Near the top of a forklift's outer mast, a 51 mm thick cross tie is welded to the rails and is pulled upward by a lift chain on each side, so the corner between tie and rail needs bracing. Taking the point where the tie's top meets the rail's rear face as datum, the chain pulls with up to 14.4 kN, 145 mm behind it and 113 mm inboard of the rail's outer face; that outer face runs 114 mm forward and 184 mm up, and beside it the tie's top offers a flat up to 40 mm wide, which runs 104 mm forward and about 115 mm to the rear. The mast works in freezers, and 400 braces are needed a year.

An upward pull behind the rail tries to fold the tie up against it. A plate standing on the tie and lying flat against the rail's outer face blocks that, mostly in compression.

I cut it by laser from 12.7 mm S355, the same steel as its neighbours, and weld it to both. It overlaps the rail by 79 mm and reaches 96 mm to the rear, about 20 mm short of the flat's end. At 110 mm high it stays well below the rail's end. Its square lower edge fills the corner between the tie's top and the rail's outer face, where a fillet would hold it off both. So it is tacked on before the tie's top seam is welded, and that seam stops at the plate.

If it took the whole moment alone, 14.4 kN × 145 mm = 2.1 kN·m, bending at the rail's rear face would be 2.1 × 10⁶/(12.7 × 110²/6) = 82 MPa. In fact the tie's own weld shares it.

The sloping edge removes steel that carries little. The nose keeps a height of 12 mm, so the weld does not run out onto a sharp point.

CAD program (CadQuery, mm):

```python
"""Band gusset."""

import cadquery as cq

T13 = 12.7
RAIL_D = 114.3
RAIL_X = 25
RAIL_BACK = RAIL_X + RAIL_D

result = (
    cq.Workplane("XZ", origin=(-RAIL_BACK, 0, 0))
    .polyline([(60, 0), (235, 0), (235, 12), (RAIL_BACK, 110), (60, 110)])
    .close()
    .extrude(T13 / 2, both=True)
)
```
